The user turns a boat winch through this part. One end fits a 12 mm shaft with two flats 8.5 mm apart and bears on a 14.8 mm shoulder, clamped by a 24 mm washer and an M12 nut. The shaft's end stands 24.3 mm out from that shoulder. The other end holds the grip's pin, which has a 10 mm tail for riveting; the pin's axis is parallel to the shaft and 160 mm from it, and its seat is 37 mm further out than the shoulder. The hand pushes with up to 150 N, centred 84 mm outboard of the shaft end's mid-thickness. Below the shaft the arm swings past the trailer post. Used outdoors, 50,000 a year.

Both seats are flat and parallel, 37 mm apart from shoulder to pin, so a 5 mm strip with a 32 mm offset joins them. It is stamped from S355MC and zinc plated.

The offset starts about 19 mm from the shaft's axis, which leaves a flat seat for the washer and room for a socket on the nut. It rises at 24°, with 6 mm inner bend radii, so the bends are gentle and stay away from both holes.

The strip is 24 mm wide. A 150 N push twists it with 150 × 84 = 12.6 Nm, about 72 MPa. At the shaft's hole it bends with 24 Nm, about 53 MPa. That leaves a good reserve for someone leaning on the grip.

The shaft's hole is 12.1 mm with flats 8.65 mm apart, a close slip fit that the nut then clamps. The pin's hole is 10.1 mm, and riveting fills it. The shaft end is a shallow arc with 3 mm corners.

The part in CadQuery (millimetres):

```python
"""Crank arm."""

from math import radians, sqrt, tan
import cadquery as cq

SHAFT_D = 12
FLATS = 8.5
RUN = 0.1
FLAT_PLAY = 0.15
CRANK_R = 160
ARM_W = 24
ARM_T = 5
OFFSET, OFFSET_AT, OFFSET_ANGLE, ARM_BEND_R = 32, 21, 24, 6
ARM_END, ARM_END_R, ARM_CORNER = 15, 30, 3
TAIL_HOLE = 10.1


def arm_outline(length):
    """The arm from above, with its holes so far apart."""
    half = ARM_W / 2
    corner = ARM_END_R - ARM_END - sqrt(ARM_END_R**2 - half**2)
    hole_r, flat = (SHAFT_D + RUN) / 2, (FLATS + FLAT_PLAY) / 2
    flat_end = sqrt(hole_r**2 - flat**2)
    return (
        cq.Workplane("XY", origin=(0, 0, -OFFSET))
        .moveTo(corner, -half)
        .lineTo(length, -half)
        .threePointArc((length + half, 0), (length, half))
        .lineTo(corner, half)
        .threePointArc((-ARM_END, 0), (corner, -half))
        .close()
        .moveTo(-flat_end, -flat)
        .lineTo(flat_end, -flat)
        .threePointArc((hole_r, 0), (flat_end, flat))
        .lineTo(-flat_end, flat)
        .threePointArc((-hole_r, 0), (-flat_end, -flat))
        .close()
        .moveTo(length, 0)
        .circle(TAIL_HOLE / 2)
        .extrude(3 * OFFSET)
        .edges("|Z").edges("<X")
        .fillet(ARM_CORNER)
    )


# The bent strip from the side: its sharp corners lie on the bisectors of the bends
miter = ARM_T / 2 * tan(radians(OFFSET_ANGLE / 2))
bend_1, bend_2 = OFFSET_AT, OFFSET_AT + OFFSET / tan(radians(OFFSET_ANGLE))
low_under, low_top = (bend_1 + miter, 0), (bend_1 - miter, ARM_T)
high_under, high_top = (bend_2 + miter, OFFSET), (bend_2 - miter, OFFSET + ARM_T)


def bend_edge(point):
    """Selects the edge across the strip at a corner of its side view."""
    return cq.selectors.NearestToPointSelector((point[0], 0, point[1]))


strip = (
    cq.Workplane("XZ", origin=(0, ARM_W, 0))
    .polyline([
        (-ARM_W, 0), low_under, high_under, (CRANK_R + ARM_W, OFFSET),
        (CRANK_R + ARM_W, OFFSET + ARM_T), high_top, low_top, (-ARM_W, ARM_T),
    ])
    .close()
    .extrude(2 * ARM_W)
)
for inside, outside in ((low_top, low_under), (high_under, high_top)):
    strip = strip.edges("|Y").edges(bend_edge(inside)).fillet(ARM_BEND_R)
    strip = strip.edges("|Y").edges(bend_edge(outside)).fillet(ARM_BEND_R + ARM_T)

result = strip.intersect(arm_outline(CRANK_R))
```
